Inside the carriage of a wood copy lathe, a short wall has to hold the rear ball bearing, 15 × 35 × 11 mm, of the pinion shaft that drives the carriage along its rack. From the shaft's axis the carriage floor lies 21.3 mm below and the right side plate 38.1 mm to the right; a 50 mm upright sleeve has its axis 46 mm to the left and 25 mm behind the bearing's rear face, and an arm 18.3 mm wide reaches forward from it, moving between 7 mm below and 88 mm above the shaft. With 50 N on the crank the pinion's teeth push with 207 N, 62 mm behind this bearing's middle, while the other bearing sits in the front wall 129 mm ahead; the shaft enters from the rear with this bearing already on it, some wood dust gets in, and 300 are needed a year.

Overhang raises the bearing's load to 207 × (129 + 62) / 129 = 306 N. On a 35 × 11 mm seat that is 0.8 MPa, so S235 plate is ample.

The 12.7 mm thickness holds the 11 mm seat and a 1.7 mm lip. The seat opens to the rear, where the shaft comes in, and the lip's 30 mm hole stays clear of the inner ring. Bored to 34.98 mm, the seat grips the outer ring lightly. The plate is welded to floor and side first, then bored in line with the front wall, so that weld distortion does not tilt the shaft.

The left end stops 23.5 mm from the shaft's axis. That leaves 6 mm of steel beside the seat, 8.6 mm of air to the sleeve and about 13 mm to the moving arm. Only 3.8 mm remains under the seat, but there the floor backs it.

The part in OpenSCAD (millimetres):

```openscad
// Carriage web. The shaft's axis lies at x = 21.5, z = -87; y = 0 is the wall's rear face, +y points to the rear and +x to the right.

$fn = 96;

eps = 0.01;

PL8 = 7.94;
PL13 = 12.7;
CARRIAGE_W = 135;
CARRIAGE_LOW = -121;
CARRIAGE_IN = CARRIAGE_W / 2 - PL8;
MID_WALL_X = -2;
PINION_SEAT = 34.98;
PINION_HOLE = 30;
FEED_X = 21.5;
PINION_Z = -87;

module block(xs, ys, zs) {
    translate([xs[0], ys[0], zs[0]])
        cube([xs[1] - xs[0], ys[1] - ys[0], zs[1] - zs[0]]);
}

difference() {
    block([MID_WALL_X, CARRIAGE_IN], [-PL13, 0], [CARRIAGE_LOW + PL13, -45]);

    translate([FEED_X, 0, PINION_Z])
        rotate([90, 0, 0]) {
            translate([0, 0, -eps])
                cylinder(d = PINION_HOLE, h = PL13 + 2 * eps);
            translate([0, 0, -eps])
                cylinder(d = PINION_SEAT, h = 11 + eps);  // 6202
        }
}
```
